- Carries one side of a 600 kg warehouse vehicle on a rocker that holds a driven wheel and a castor.
- Datum: inner face of the inner support plate. That plate fills 0 to 6 mm and the outer one 78 to 84 mm. Both have 20 mm reamed holes with 0.5 mm chamfers on both faces.
- The rocker's two PTFE-lined bushes, 20 mm bore, run on the pin at 8 to 28 and 56 to 76 mm.
- The outer plate is flat for 30 mm around the hole, with 36 mm free beyond it. Once the vehicle's shell is lifted off, nothing stands in the pin's way outside.
- Load: 3,900 N in hard braking, when the rear castors go light.
- The rocker swings 2.3° each way, all day, without grease.
- The pin must go in and out from outside, and must not turn or wander.
- 400 a year.

The lined bushes want a hard, smooth journal, so the pin is turned from 42CrMo4, induction-hardened and ground to 19.96 mm. One diameter runs the full 84 mm, so it slides through both plates and the rocker from outside.

Taken as a single force at mid-span, the load gives 3,900 x 78/4 = 76 N m, or 97 MPa in the solid pin. Even one bush carrying everything would see only 3,900/(20 x 20) = 10 MPa.

A 50 mm flange, 6 mm thick, lies on the outer plate. Three countersunk M5 screws on a 37 mm circle stop the pin from turning and sliding, and leave nothing proud. The 0.5 mm radius under the flange sits in the hole's chamfer. The far end has a 1 mm chamfer to find the bushes, and a centre hole to support it on the lathe.

CAD program (OpenSCAD, mm):

```openscad
// Rocker pin. z = 0 is the flange's underside, on the outer plate's outer face, 84 mm from the brief's datum; +z points outward.

$fn = 96;

eps = 0.01;

CLEAR = 5.5;  // M5, ISO 273 medium
LEAD_IN = 0.5;
ROOT_R = 0.5;
CENTRE_DEPTH = 3.5;
PLAY = 0.04;  // comes off each pin that runs in a lined bush (f7)
PLATE_T = 6;
WALL_Y = 240;
EAR_Y = 318;
AXLE_D = 20;
AXLE_FLANGE_D = 50;
AXLE_FLANGE_T = 6;
AXLE_PCD = 37;
ROCKER_PIN_L = EAR_Y + PLATE_T - WALL_Y;

length = ROCKER_PIN_L;
r = (AXLE_D - PLAY) / 2;
rim = AXLE_FLANGE_D / 2;

// Seat for an ISO 10642 head in the face at z, with its clearance hole down through the flange.
module countersunk(z, size) {
    head_r = 1.12 * size;
    translate([0, 0, -eps])
        cylinder(d = CLEAR, h = z + 2 * eps);
    translate([0, 0, z - head_r])
        cylinder(r1 = 0, r2 = head_r + eps, h = head_r + eps);
}

// Pin and flange, with the root fillet in the profile.
module axle() {
    root = [for (a = [180 : -7.5 : 90])
        [r + ROOT_R + ROOT_R * cos(a), -ROOT_R + ROOT_R * sin(a)]];
    rotate_extrude()
        polygon(concat(
            [[0, -length], [r - 1, -length], [r, 1 - length]],
            root,
            [[rim, 0], [rim, AXLE_FLANGE_T - LEAD_IN],
             [rim - LEAD_IN, AXLE_FLANGE_T], [0, AXLE_FLANGE_T]]
        ));
}

difference() {
    axle();

    for (a = [90, 210, 330])
        rotate([0, 0, a])
            translate([AXLE_PCD / 2, 0, 0])
                countersunk(AXLE_FLANGE_T, 5);

    // for the lathe's centre
    translate([0, 0, -length - eps])
        cylinder(r1 = (CENTRE_DEPTH + eps) * tan(30), r2 = 0, h = CENTRE_DEPTH + eps);
}
```
